On a crowded 12 V output board, 45 A of return current has to get round a group of capacitors, from the rectifiers to the connector, with little heat. The 1.6 mm board offers two rows of four soldering holes, 2.6 mm wide, at right angles: from the point where the rows cross, one has holes 13.7, 17.3, 20.9 and 24.5 mm toward the front, the other 8.2, 11.8, 15.4 and 19.0 mm to the left. Cooling air passes above; the yearly need is 30,000.

Board copper alone is thin for 45 A, so I stand a strip of 1 mm copper on edge, where it takes hardly any board area. It is 13 mm high, which gives 13 mm² and 3.5 A/mm². Over the 33 mm or so between the middles of the two rows it loses only about 0.1 W.

One right-angle bend with a 1 mm inside radius takes it round the capacitors, with arms of 26.5 and 21 mm. Eight legs, four to an arm, share the current at the joints: 45 A through four legs of 2 mm² is 5.6 A/mm². Each leg is 2 mm wide, twice the thickness, so that it punches cleanly. Its 2.24 mm diagonal enters the 2.6 mm hole, and it stands 1.2 mm through the board for soldering.

A progressive die makes the piece. It is tumbled, then tinned so that it takes solder well.

CAD program (FreeCAD, mm):

```python
"""Copper plate."""

import FreeCAD as App
import Part
from FreeCAD import Vector

R = 1  # inside bend radius
BOARD_T = 1.6
LEAD_END = -BOARD_T - 1.2
PLATE_T, PLATE_L, PLATE_H, PLATE_WING, PLATE_LEG = 1, 26.5, 13, 21, 2
LEADS = [  # where its leads meet the board, on each wing
    [(0, 2 - PLATE_L + 3.6 * k) for k in range(4)],
    [(2 - PLATE_WING + 3.6 * k, 0) for k in range(4)],
]

h = PLATE_T / 2

# The bent sheet
c = h - PLATE_T - R  # bend centre, in x and y
wing_y = Part.makeBox(PLATE_T, PLATE_L + c, PLATE_H, Vector(-h, -PLATE_L, 0))
wing_x = Part.makeBox(PLATE_WING + c, PLATE_T, PLATE_H, Vector(-PLATE_WING, -h, 0))
bend = Part.makeCylinder(R + PLATE_T, PLATE_H, Vector(c, c, 0), Vector(0, 0, 1), 90)
bend = bend.cut(Part.makeCylinder(R, PLATE_H, Vector(c, c, 0)))

# Legs through the board
legs_y = [
    Part.makeBox(PLATE_T, PLATE_LEG, -LEAD_END, Vector(x - h, y - PLATE_LEG / 2, LEAD_END))
    for x, y in LEADS[0]
]
legs_x = [
    Part.makeBox(PLATE_LEG, PLATE_T, -LEAD_END, Vector(x - PLATE_LEG / 2, y - h, LEAD_END))
    for x, y in LEADS[1]
]

result = bend.multiFuse([wing_y, wing_x] + legs_y + legs_x).removeSplitter()
Part.show(result)
```
